At the wrist's pitch joint, the reducer's input shaft needs its outer bearing held true to the reducer, and the grease kept in.

Datum is the outer face of the circular spline. This ring is 50 mm across, 6 mm thick, stands 2 mm out of its hub and has six 3.5 mm holes on a 44 mm circle, over M3 threads in the hub. The flexible cup turns inside it, with its rim level with the datum and under 36 mm across.

The bearing is 8 x 16 x 5 mm, sealed, with its outer side 6.5 mm from the datum. The pulley begins at 8.5 mm. Hub screw heads start 30.7 mm from the axis. The belt pulls with about 13 N, 14 mm out; the shaft's other bearing is centred 20 mm inward. Build 30 a year.

What matters here is that bearing and spline share one axis, so the cover centres on the spline itself. A skirt 1.5 mm deep fits over its 50 mm outside, and the bearing's seat is held within 0.02 mm of that register.

It is turned from 6061 and drilled on the mill. At 56 mm across it leaves 3 mm of skirt and clears the hub's screw heads. At 7.5 mm thick it stays 1 mm off the pulley.

Inside, a relief 38 mm across and 1.5 mm deep keeps it off the cup's turning rim. The bearing sits beyond that, against a 1 mm lip. With the belt outside both bearings, this one carries 13 x 34 / 24 = 18 N, which is light.

Six M3 screws pass through cover and spline into the hub and clamp both at once. Their heads are sunk, with 2.8 mm of metal under them, as the belt runs just above. Liquid gasket on both flat faces of the spline, thread lock on the screws and the bearing's own seals keep the grease in.

CAD program (OpenSCAD, mm):

```openscad
// Input cover.

$fn = 192;

CLEAR = 3.4;  // M3
SINK = 6;     // counterbore for an M3 cap screw
LEAD = 0.5;   // lead-in of bores and spigots
SNUG = 0.004;

SPLINE_D = 50;
SPLINE_CIRCLE = 44;
INPUT_BEARING = [8, 16, 5];
WRIST_BORE = 38;
J5_COVER_R = 28;
J5_COVER_T = 7.5;
J5_COVER_GRIP = 2.8;
J5_RELIEF = 1.5;  // the relief keeps the cover off the rim of the cup

INPUT_TOP = J5_RELIEF + INPUT_BEARING[2];
SEAT_R = INPUT_BEARING[1] / 2 - SNUG;
LIP_R = INPUT_BEARING[1] / 2 - 1.2;
RIM_Z = -1.5;
RIM_LEAD = 0.3;

eps = 0.01;

// The half section of the cover: radius, z
INPUT_COVER_PROFILE = [
    [J5_COVER_R, RIM_Z],
    [J5_COVER_R, J5_COVER_T - LEAD],
    [J5_COVER_R - LEAD, J5_COVER_T],
    [LIP_R, J5_COVER_T],
    [LIP_R, INPUT_TOP],
    [SEAT_R, INPUT_TOP],
    [SEAT_R, J5_RELIEF + LEAD],
    [SEAT_R + LEAD, J5_RELIEF],
    [WRIST_BORE / 2, J5_RELIEF],
    [WRIST_BORE / 2, 0],
    [SPLINE_D / 2, 0],
    [SPLINE_D / 2, RIM_Z + RIM_LEAD],
    [SPLINE_D / 2 + RIM_LEAD, RIM_Z]
];

module ring(circle, count, z = 0, start = 0) {
    for (k = [0 : count - 1])
        rotate([0, 0, start + 360 * k / count])
            translate([circle / 2, 0, z])
                children();
}

// Screw hole with its counterbore, going down from the origin
module counterbore_hole(d, sink_d, sink_depth, depth) {
    translate([0, 0, -depth - eps])
        cylinder(d = d, h = depth + 2 * eps);
    translate([0, 0, -sink_depth])
        cylinder(d = sink_d, h = sink_depth + eps);
}

module cover() {
    difference() {
        rotate_extrude()
            polygon(INPUT_COVER_PROFILE);
        ring(SPLINE_CIRCLE, 6, J5_COVER_T)
            counterbore_hole(CLEAR, SINK, J5_COVER_T - J5_COVER_GRIP, J5_COVER_T);
    }
}

cover();
```
